Food and parcels ride in a delivery robot's load space, and this is its lower half: a washable tub that carries 50 kg, either on its floor or on two loose shelves resting on its rim; we need 1,000 a year. Take the doors' upright axis, at the top of the steel deck, as datum (mm). The deck reaches 184 in front of the axis and 118 behind. It has button-headed screws 3.3 high at (0, 0), (0, −150), (±155, 42), (±92, 92), front negative, and 5.5 mm holes at (0, −30) and (0, 60). A moulded hood stands on the tub's rim 132 up, with its outside at radius 203 in front and 135 behind, a 3 mm wall and a flange 9 wide to bond. The shelves reach to radius 198.5. Door leaves sweep past at radius 216. Guests see the inside, and staff wipe it out.

To be wiped clean the tub needs a smooth floor with round corners and no screws, so I mould it in one piece of ABS with a 2 mm wall and 20 mm corners, 18 mm on the inside. Guests would see a corner made of five flats at 18° to each other, so each corner is drawn in steps of 3°. Its flats are 1 mm wide and lie within 0.01 mm of the arc, and polishing the tool takes their edges off.

The floor stands 4 mm above the deck, clear of the screw heads, on six ribs. The wall starts at radius 191, outside the deck's edge at 184, so it cannot stand on the steel. A foot ring 12 mm further in lands on the deck and takes the shelves' load down. Spread evenly, 490 N on its roughly 1,060 × 1.2 mm is only 0.4 MPa. The corner works harder: the load comes down the wall some 12 mm outside the ring, and 0.46 N/mm × 12 mm bends the 2 mm wall to about 8 MPa, against a yield of some 40 for ABS. The deck's bending will raise both locally.

At the rim the inner face lies at radius 193, which gives the shelves a ledge of 5.5 mm. The flange reaches 212, inside the leaves' sweep, and is bonded to the hood. Two 5 mm pegs locate the tub in the deck. Solid pegs would be 5.2 mm thick where they meet the 2 mm floor, and would leave sink marks where guests look. So each has a 3 mm core hole from below, 7 mm deep, which leaves it a wall of about 1 mm.

CAD program (CadQuery, mm):

```python
"""Liner tub, upright, with its front toward -y. The brief's datum, the doors' axis at the deck's top, lies at (0, 20, 388) here."""

import math
import cadquery as cq

DRAFT = math.tan(math.radians(1))
LEAN = math.tan(math.radians(1.5))  # the sides draw in by this slope toward front and rear
RIB_T = 1.4
DECK_Z, DECK_T = 385, 3
DECK_TOP = DECK_Z + DECK_T
DOOR_Y = 20  # the leaves' shared axis
LINER_JOINT = 520
LINER_FLANGE = 9
TUB_WALL = 2
TUB_CORNER = 20
LINER_R, LINER_REAR = (191, 203, 154), (123, 135, 129)  # at floor, joint and roof
LEDGE = 8
TUB_RIBS, TUB_RIB_H, TUB_PEGS, TUB_PEG_D = (30, 75, 120), 4, [(0, -10), (0, 80)], 5  # the smooth floor stands on ribs over the deck's screws
TUB_PEG_CORE = 3  # the pegs are cored from below, so that they leave no sink marks in the floor
TUB_FOOT = 12  # a foot ring this far inside the wall passes the shelves' load to the deck
TUB_Z = DECK_TOP + TUB_RIB_H


def section(z, half, front, rear, n_front, n_rear):
    """One closed level outline around the doors' axis."""
    edges = []
    for depth, n in ((-front, n_front), (rear, n_rear)):
        points = []
        for k in range(17):
            c, s = math.cos(k * math.pi / 16), abs(math.sin(k * math.pi / 16))
            r = (abs(c) ** n + s**n) ** (-1 / n)
            y = depth * r * s
            points.append(cq.Vector(r * c * (half - LEAN * abs(y)), DOOR_Y + y, z))
        step = depth * math.pi / 16
        ways = [cq.Vector(-LEAN * abs(step), way * step, 0) for way in (1, -1)]
        edges.append(cq.Edge.makeSpline(points, tangents=ways, parameters=list(range(17)), scale=False))
    return cq.Wire.assembleEdges(edges)


def peg(end, way, d, length):
    """A drafted round: d across at its end, and widening along way."""
    return cq.Workplane(obj=cq.Solid.makeCone(d / 2, d / 2 + DRAFT * length, length, cq.Vector(*end), cq.Vector(*way)))


UP, DOWN = (0, 0, 1), (0, 0, -1)


def liner_body(rows):
    """A body round the doors' axis through rows of (height, radius in front, depth behind)."""
    return cq.Workplane(obj=cq.Solid.makeLoft([section(z, r, r, rear, 2, 3) for z, r, rear in rows], True))


def cupped(z_end, z_rim, end, rim, corner, inset):
    """Rows of a cup: closed at z_end with a round corner, and open at z_rim."""
    way = math.copysign(1, z_rim - z_end)
    rows = []
    for turn in range(0, 91, 3):  # steps this fine stay within 0.01 of the arc
        z = z_end + way * (corner - (corner - inset) * math.cos(math.radians(turn)))
        back = corner - (corner - inset) * math.sin(math.radians(turn))
        rows.append((z, *(a + (b - a) * (z - z_end) / (z_rim - z_end) - back for a, b in zip(end, rim))))
    return rows + [(z_rim, *(b - inset for b in rim))]


def tub_body(inset):
    return liner_body(cupped(TUB_Z, LINER_JOINT, (LINER_R[0], LINER_REAR[0]), (LINER_R[1] - LEDGE, LINER_REAR[1] - LEDGE), TUB_CORNER, inset))


def liner_flange(low, high):
    return liner_body([(z, LINER_R[1] + LINER_FLANGE, LINER_REAR[1] + LINER_FLANGE) for z in (low, high)])


def tub_foot(side):
    """The body within the foot ring's outer (1) or inner (-1) face."""
    rows = [(DECK_TOP + rise, TUB_FOOT - side * ((RIB_T - 0.2) / 2 + rise * DRAFT)) for rise in (0, TUB_RIB_H + TUB_CORNER / 2)]
    return liner_body([(z, LINER_R[0] - less, LINER_REAR[0] - less) for z, less in rows])


def blade(x):
    """A drafted rib across the whole floor."""
    low, high = (RIB_T - 0.2) / 2, RIB_T / 2
    return (
        cq.Workplane("XZ")
        .polyline([(x - low, DECK_TOP), (x + low, DECK_TOP), (x + high, TUB_Z + 1), (x - high, TUB_Z + 1)])
        .close()
        .extrude(200, both=True)
    )


floor = liner_body([(z, LINER_R[0] - TUB_CORNER - less, LINER_REAR[0] - TUB_CORNER - less) for z, less in ((DECK_TOP, 3), (TUB_Z + 1, 2))])

tub = (
    tub_body(0)
    .union(liner_flange(LINER_JOINT - TUB_WALL, LINER_JOINT))
    .union(tub_foot(1).cut(tub_foot(-1)))
    .cut(tub_body(TUB_WALL))
)
for x in TUB_RIBS:
    for side in (-1, 1):
        tub = tub.union(blade(side * x).intersect(floor))
for x, y in TUB_PEGS:
    tub = tub.union(peg((x, y, DECK_Z), UP, TUB_PEG_D, TUB_Z + 1 - DECK_Z))
    tub = tub.cut(peg((x, y, TUB_Z), DOWN, TUB_PEG_CORE, TUB_Z + 1 - DECK_Z))

result = tub
```
